A drop-out fuse tube hangs on a folding link: stiff while the fuse is whole, free once it melts. Origin: hinge axis; −x toward the tube, z away from the base.

- Hinge: two cheeks, 48 apart and 5 thick, with 12.5 mm pockets and 10 mm mouths opening to −x. The part may pass only near 145° of opening, and must find its own way between the cheeks.
- Tube ferrule: 8 mm pin at (−31, 11), lugs 20.6 apart. Its tooth rests at z 7, x −19.5 to −7; after folding 50° its pad, 7 mm from the pin axis, must stop the part.
- Trigger: 21 wide, on a 5 mm pin along the hinge axis; its spring's leg needs a seat.
- Two contact fingers, 12 to 23.5 mm from the middle, press from below at a 30° slope, 90 N each. They should help opening. 200 A.
- The link's tail is clamped below, under an M8 nut with a 22 mm washer.
- A stick with an 18 mm finger lifts it.
- 3,000 a year, outdoors.

So many faces round one axis, all carrying current or load, are best kept in one piece. It is investment-cast in CuAl10 bronze, and only the pin holes and the M8 hole are machined.

The trunnions are 12 mm round with flats 8 apart, turned to 145°, so they pass the 10 mm mouths only there. Coned hubs and a 7 mm cross bar, both 47.2 mm wide, steer the part between the cheeks.

The knee is 13 across and 20 wide, 0.3 mm clear of each lug. A heel at z 7 meets the tooth, and a sloping face above the eye meets the pad after 50°.

The fingers press on two 7 mm radius lobes, set 8.5 mm off the axis. Their force then passes 6 mm from it, and 180 N × 6 gives 1.1 Nm toward opening.

The lifting eye is 21.5 mm wide and 10 thick, with rounded edges for the stick. A 20 mm boss below takes the tail's stud, and a small ledge seats the spring.

The model, in FreeCAD:

```python
"""Toggle."""

import FreeCAD as App
import Part
from FreeCAD import Vector
from math import cos, radians, sin, tan

PIN_D = 5
KNEE_D = 8
WOUND_R = 5.5  # mean radius of the trigger's torsion spring
TRUNNION_D = 12
TRUNNION_FLATS = 8
TRUNNION_Y = 30
FOLD = 50
LIFT_OUT = 145  # the holder passes the hinge's mouth within 14 of this, as it hangs by its eye from the stick
CHEEK_IN = 24
KNEE = (-31, 11)
KNEE_R = 6.5
KNEE_W = 20
KNEE_PAD = 7
EYE_W, NECK_W, HUB_R, HUB_IN, HUB_OUT, WING_X, WING_UNDER, HEEL_Z = 10, 16, 10, 11, 20, -21, -4, 7
AIM_AT, AIM_D, AIM_Y = (-30.5, -28), 7, CHEEK_IN - 0.4  # this bar and the hubs' cones run between the cheeks, and aim the closing tube
CLAMP_AT = (-12, -27.5)
CLAMP_ANGLE = -40
CLAMP_D = 20
CLAMP_L = 11
FINGER_ANGLE = 30
LOBE_R, LOBE_OFF = 7, 8.5  # the fingers press on lobes, which they help to turn open
FLIP_SPRING = dict(wire=1.7, pitch=1.75, wrap=3015.8, legs=(13, 16))
FLIP_SPRING_START = 240


def polar(r, angle, about=(0, 0)):
    return about[0] + r * cos(radians(angle)), about[1] + r * sin(radians(angle))


def turned(points, angle, about=(0, 0)):
    c, s = cos(radians(angle)), sin(radians(angle))
    return [(about[0] + x * c - y * s, about[1] + x * s + y * c) for x, y in points]


def outline(*corners):
    """A face in the XZ plane through corners (x, z) or (x, z, radius)."""
    points = [Vector(c[0], 0, c[1]) for c in corners]
    starts, ends, arcs = [], [], []
    for i, p in enumerate(points):
        radius = corners[i][2] if corners[i][2:] else 0
        if not radius:
            starts.append(p)
            ends.append(p)
            arcs.append(None)
            continue
        u = (points[i - 1] - p).normalize()
        v = (points[(i + 1) % len(points)] - p).normalize()
        half = u.getAngle(v) / 2
        starts.append(p + u * (radius / tan(half)))
        ends.append(p + v * (radius / tan(half)))
        middle = p + (u + v).normalize() * (radius / sin(half) - radius)
        arcs.append(Part.Arc(starts[-1], middle, ends[-1]).toShape())
    edges = []
    for i, arc in enumerate(arcs):
        if arc:
            edges.append(arc)
        edges.append(Part.LineSegment(ends[i], starts[(i + 1) % len(points)]).toShape())
    return Part.Face(Part.Wire(edges))


def disc(radius, at=(0, 0)):
    """A round face in the XZ plane."""
    return Part.Face(Part.Wire([Part.Circle(Vector(at[0], 0, at[1]), Vector(0, -1, 0), radius).toShape()]))


def plate(face, start, end):
    """A face of the XZ plane, extruded from y = start to y = end."""
    return face.translated(Vector(0, start, 0)).extrude(Vector(0, end - start, 0))


def both_sides(face, inner, outer):
    """Two plates, from inner to outer on each side of the middle."""
    return [plate(face, -outer, -inner), plate(face, inner, outer)]


# centre of the clamp's mouth, and the direction into the clamp
CLAMP = (
    Vector(CLAMP_AT[0], 0, CLAMP_AT[1]),
    Vector(-cos(radians(CLAMP_ANGLE)), 0, -sin(radians(CLAMP_ANGLE))),
)
LOBE_AT = polar(LOBE_OFF, FINGER_ANGLE - 135)
cast = False

leg = polar(WOUND_R + FLIP_SPRING["wire"] / 2, FLIP_SPRING_START)
ledge = [(x, leg[1] + (leg[0] - x) * tan(radians(270 - FLIP_SPRING_START))) for x in (-12, -15)]  # seat of the spring's leg

# lifting eye; its upper left side stops on the ferrule's pad
eye = plate(
    outline(*turned([(-2, KNEE_PAD), (-15, KNEE_PAD)], FOLD, KNEE), (-46, -1, 6), (-46, -16, 6), (-38, -27, 6), (-19, -29), (-15, -22), (-15, HEEL_Z), (-23, HEEL_Z), KNEE),
    -EYE_W / 2, EYE_W / 2)
eye = eye.cut(plate(
    outline((-42.5, -1, 5), (-38.5, 5, 3), (-26, 1.5, 4), (-20, -4.5, 4), (-20, -14, 4), (-26, -24, 4), (-36.5, -23.5, 4), (-42.5, -15, 4)),
    -EYE_W / 2, EYE_W / 2))
rims = [e for face in eye.Faces for wire in face.Wires if not wire.isSame(face.OuterWire) for e in wire.Edges]
eye = eye.makeFillet(1.5, rims)

# knee
knee = [
    plate(outline(polar(KNEE_R, 30, KNEE), polar(KNEE_R, 240, KNEE), (WING_X, -2.5), (WING_X, HEEL_Z), (-23, HEEL_Z)), -KNEE_W / 2, KNEE_W / 2),
    plate(disc(KNEE_R, KNEE), -KNEE_W / 2, KNEE_W / 2),
]

# cross bar; the trigger's heels stop under it
cross_bar = plate(outline((WING_X, WING_UNDER), (-12, WING_UNDER), *ledge, (-15, HEEL_Z), (WING_X, HEEL_Z)), -HUB_IN, HUB_IN)

# neck, down to the clamp
neck = plate(outline((WING_X, WING_UNDER), (WING_X, -21), (-15, -21), (-15, WING_UNDER)), -NECK_W / 2, NECK_W / 2)

# hubs, with their wings and contact lobes
hubs = both_sides(disc(HUB_R), HUB_IN, HUB_OUT)
hubs += both_sides(outline((WING_X, WING_UNDER), (0, WING_UNDER), (0, HEEL_Z), (WING_X, HEEL_Z)), HUB_IN, HUB_OUT)
hubs += both_sides(disc(LOBE_R, LOBE_AT), HUB_IN, HUB_OUT)

# cones that lead the hubs in between the cheeks
cones = [
    Part.makeCone(HUB_R, HUB_R - 2.5, AIM_Y - HUB_OUT, Vector(0, side * HUB_OUT, 0), Vector(0, side, 0))
    for side in (-1, 1)
]

# trunnions, with the flats that pass the hinge's mouth
x, z = TRUNNION_D, TRUNNION_FLATS / 2
flats = outline(*turned([(-x, -z), (x, -z), (x, z), (-x, z)], LIFT_OUT))
trunnions = [
    pin.common(plate(flats, -TRUNNION_Y - 1, TRUNNION_Y + 1))
    for pin in both_sides(disc(TRUNNION_D / 2), AIM_Y, TRUNNION_Y)
]

aim = plate(disc(AIM_D / 2, AIM_AT), -AIM_Y, AIM_Y)
aim = aim.makeChamfer(1.5, [e for e in aim.Edges if abs(e.CenterOfMass.y) > AIM_Y - 0.1])

clamp = Part.makeCylinder(CLAMP_D / 2, CLAMP_L, *CLAMP)

toggle = eye.multiFuse([*knee, cross_bar, neck, *hubs, *cones, *trunnions, aim, clamp]).removeSplitter()
if not cast:
    toggle = toggle.cut(Part.makeCylinder(4, CLAMP_L + 6, *CLAMP))
    toggle = toggle.cut(plate(disc(PIN_D / 2), -TRUNNION_Y - 1, TRUNNION_Y + 1))
    toggle = toggle.cut(plate(disc(KNEE_D / 2, KNEE), -TRUNNION_Y - 1, TRUNNION_Y + 1))
    toggle = toggle.removeSplitter()

result = toggle
Part.show(result)
```
